This piece carries the end stops and end switches of a vertical focus slide. 60 are needed a year.

Sizes in mm: x from the midline, z up from the lower screw row, y out from the seat.

- Seat: a pocket 92.4 × 80.4, corner radius 5.2, its lower edge at z −5.2. M3 countersunk screws 10 long come through its 5 thick floor at x ±42, z 0 and 37.
- A moving dog, 24 wide, spans y 9.5 to 19. Its lower face stops at z 20, its upper face at z 62.
- Two push-in buffers meet it at y 13.5: pad 7 across and 3 high, stem 4 across for a 6 thick wall.
- Two fork light barriers at x −22, beams at z 21 and 61. Each has two M2.5 screws, 7 apart, 6.2 beyond the beam.
- An M3 cable clip at x −28, z 41.
- The carriage passes at y 20.
- Stop force: up to 400 N.

The buffers must stop the dog just after the forks have switched, so stops and fork threads belong in one piece. I mill it from 6061, with stops, outline and threads cut from the same side.

The plate is 92 × 80 × 5, which leaves 0.2 play round it in the pocket. Its M3 threads go right through and use the full 5 mm that the screws reach.

The stop faces lie at z 17 and 65, one buffer's height beyond the dog's end positions. Each stop is 14 wide and 6 thick, as the buffer stems need. It reaches to y 17.5, which covers the buffer and leaves 2.5 to the carriage.

At 400 N the lever from the plate's surface is 13.5 − 5 = 8.5 mm. The root sees 400 × 8.5/(14 × 6²/6) = 40 MPa, which is low for 6061-T6.

The model, in CadQuery:

```python
"""Limit plate."""

import cadquery as cq

PLATE_Z = 55  # lower edge of the plate that has the pocket; DOG_Z counts from the same zero, and LIMIT_Z is the lower screw row's height over it
STROKE = 32
FACE_X, FACE_Z, FACE_RISE = 42, 36, 37
LIMIT_W = 92
LIMIT_H = 80
LIMIT_EDGE = 5
LIMIT_Y = 5
LIMIT_T, LIMIT_Z = 5, PLATE_Z + FACE_Z
DOG_Z = 116
DOG_H = 10
BUFFER_H = 3
BUFFER_STEM = 4
BUFFER_Y = 18.5
STOP_W, STOP_T, STOP_H = 14, 6, 17.5
STOP_FACES = (DOG_Z - DOG_H / 2 - BUFFER_H - LIMIT_Z, DOG_Z + DOG_H / 2 + STROKE + BUFFER_H - LIMIT_Z)
FORK_X, FORK_OVERRUN = -22, 1
FORK_HOLE_X = 3.5
FORK_HOLE_Z = 6.2
FORK_ZS = (DOG_Z - DOG_H / 2 + FORK_OVERRUN - LIMIT_Z, DOG_Z + DOG_H / 2 + STROKE - FORK_OVERRUN - LIMIT_Z)
LIMIT_TAPS = [(x, z) for x in (-FACE_X, FACE_X) for z in (0, FACE_RISE)]
FORK_TAPS = [
    (x, z)
    for x in (FORK_X - FORK_HOLE_X, FORK_X + FORK_HOLE_X)
    for z in (FORK_ZS[0] - FORK_HOLE_Z, FORK_ZS[1] + FORK_HOLE_Z)
]
LEAD_CLIP_TAP = (-28, sum(FORK_ZS) / 2)

stops = (
    cq.Workplane("XY")
    .pushPoints([(0, 0, STOP_FACES[0] - STOP_T), (0, 0, STOP_FACES[1])])
    .box(STOP_W, STOP_H, STOP_T, centered=(True, False, False))
)

plate = (
    cq.Workplane("XZ")
    .center(0, LIMIT_H / 2 - LIMIT_EDGE)
    .rect(LIMIT_W, LIMIT_H)
    .extrude(-LIMIT_T)
    .edges("|Y")
    .fillet(LIMIT_EDGE)
    .union(stops)
)

# tapped holes through the plate
plate = (
    plate.copyWorkplane(cq.Workplane("XZ"))
    .pushPoints([*LIMIT_TAPS, LEAD_CLIP_TAP])
    .hole(3)
    .copyWorkplane(cq.Workplane("XZ"))
    .pushPoints(FORK_TAPS)
    .hole(2.5)
)

# buffer holes, in line through both stops
plate = (
    plate.copyWorkplane(cq.Workplane("XY", origin=(0, 0, STOP_FACES[1] + STOP_T)))
    .pushPoints([(0, BUFFER_Y - LIMIT_Y)])
    .hole(BUFFER_STEM)
)

result = plate
```
